Grease lines of 4 mm lie in a channel, 14 mm wide and 6 mm deep, in the back of a robot's carriage plate, and they must not fall out into a gear rack that passes 9 mm behind. Seen in the plate's own axes, the channel's middle is at z = -222 mm, and the lines enter it through a slot from x = -18 to 52 and z = -236 to -222. The rack covers x = 22 to 52; a stop block ends at x = -20, and the channel turns upward from x = 69. 100 a year, with only the lines' own spring to hold.

Only 9 mm is free in front of the rack, so the answer is a flat sheet: DC01, 1.5 mm thick, which leaves 7.5 mm. It measures 87 x 39 mm and runs from x = -19, 1 mm beside the stop block, to x = 68, just before the channel turns up. The block itself closes the next stretch of the channel.

In height it reaches from -240 to -201 mm. The lower edge closes the entry slot as well as the channel, and the upper edge leaves a strip of solid plate for the screws.

The two M4 screws stand at x = 5 and 61, one on each side of the rack, so no head lies in front of its teeth. The sheet is laser cut and zinc plated.

CAD program (build123d, mm):

```python
"""Channel cover. Keeps the grease lines in their channel, between the stop block and the far side of the rack.

Drawn lying flat: z = 0 is the plate's back, x is the plate's x, and y is the plate's z with its sign changed, so the lower edge is at y = 240.
"""

from build123d import *

CLEARANCE = {3: 3.4, 4: 4.5, 5: 5.5, 6: 6.6, 8: 9, 10: 11, 12: 13.5, 16: 18}
CARRIAGE_T = 24
CHANNEL_COVER, CHANNEL_COVER_T, CHANNEL_SCREW_XS, CHANNEL_SCREW_Z = (-19, 68, -240, -201), 1.5, (5, 61), -207  # left, right, low, high
UP = (0, 0, 1)
BACK = (0, 1, 0)
CUT = Mode.SUBTRACT


def facing(at, normal):
    """A place on a face; holes and screws go in against the normal."""
    return Plane(origin=at, z_dir=normal, x_dir=(0, 1, 0) if abs(normal[0]) > 0.99 else (1, 0, 0) if abs(normal[0]) < 0.01 else UP).location


def rod(d, z0, z1, mode=Mode.ADD):
    with Locations((0, 0, (z0 + z1) / 2)):
        Cylinder(d / 2, abs(z1 - z0), mode=mode)


def drilled(places, d, depth):
    with Locations(*places):
        rod(d, 0, -depth, CUT)


CHANNEL_THREADS = [facing((x, CARRIAGE_T, CHANNEL_SCREW_Z), BACK) for x in CHANNEL_SCREW_XS]
CHANNEL_COVER_AT = facing((0, CARRIAGE_T, 0), BACK)

left, right, low, high = CHANNEL_COVER
with BuildPart() as cover:
    with BuildSketch():
        with Locations(((left + right) / 2, -(low + high) / 2)):
            RectangleRounded(right - left, high - low, 3)
    extrude(amount=CHANNEL_COVER_T)
    drilled([CHANNEL_COVER_AT.inverse() * p * Pos(0, 0, CHANNEL_COVER_T) for p in CHANNEL_THREADS], CLEARANCE[4], CHANNEL_COVER_T)

result = cover.part
```
